We need a cross member for the floor grid of a palletizer's stacking bay. Three parallel runners lie on the floor, with centres at y = -650, 0 and +650 mm. They are steel tube, 60 wide, 100 high, wall 5, and run free for 2000 mm between two cross sills. Your part joins the middle runner to an outer one, halfway along, and is welded in.

The loaded platform comes to rest on the outer runners, and they pass that weight straight to the floor. What remains is a sideways knock from a fork truck: allow 5 kN along your part. Nothing may stand above the runners, because the platform comes down over them.

The hall is dusty and the frame is painted after welding. We need 80 a year.

The gap between the runners' faces is 650 - 60 = 590 mm, so the piece is 590 mm long with two square saw cuts. It butts against the runners' side walls, which are flat for 84 of their 100 mm. At top and bottom their corners, of radius 8, fall away and leave a groove up to 8 mm wide, which the weld fills flush. The ends need no other preparation.

I use the runners' own section, 60 x 100 x 5 tube in S235. Its height matches theirs, so it lies on the floor and ends flush with their tops, and the weld can run right round wherever the torch reaches. It also comes from stock that the grid already uses.

The load does not decide the wall. The section has about 1500 mm² of steel, so 5 kN gives 5000/1500 = 3.3 MPa. The same section with a thinner wall would carry it too, but would add another stock size for 1.2 m of material per machine.

The part in OpenSCAD (millimetres):

```openscad
// Bay tie.
//
// x runs along the tie, which is the brief's y, from the middle runner's face to the outer one's; z = 0 is 50 above the floor.

$fn = 96;

BEAM = 100;
GRID = 60;
GRID_WALL = 5;
GRID_R = 8;
RUNNER_Y = 650;
length = RUNNER_Y - GRID;

module rectangle_rounded(w, h, r) {
    offset(r = r)
        square([w - 2 * r, h - 2 * r], center = true);
}

module box_section(w, h, wall, r) {
    difference() {
        rectangle_rounded(w, h, r);
        rectangle_rounded(w - 2 * wall, h - 2 * wall, r - wall);
    }
}

rotate([90, 0, 90])
    linear_extrude(height = length)
        box_section(GRID, BEAM, GRID_WALL, GRID_R);
```
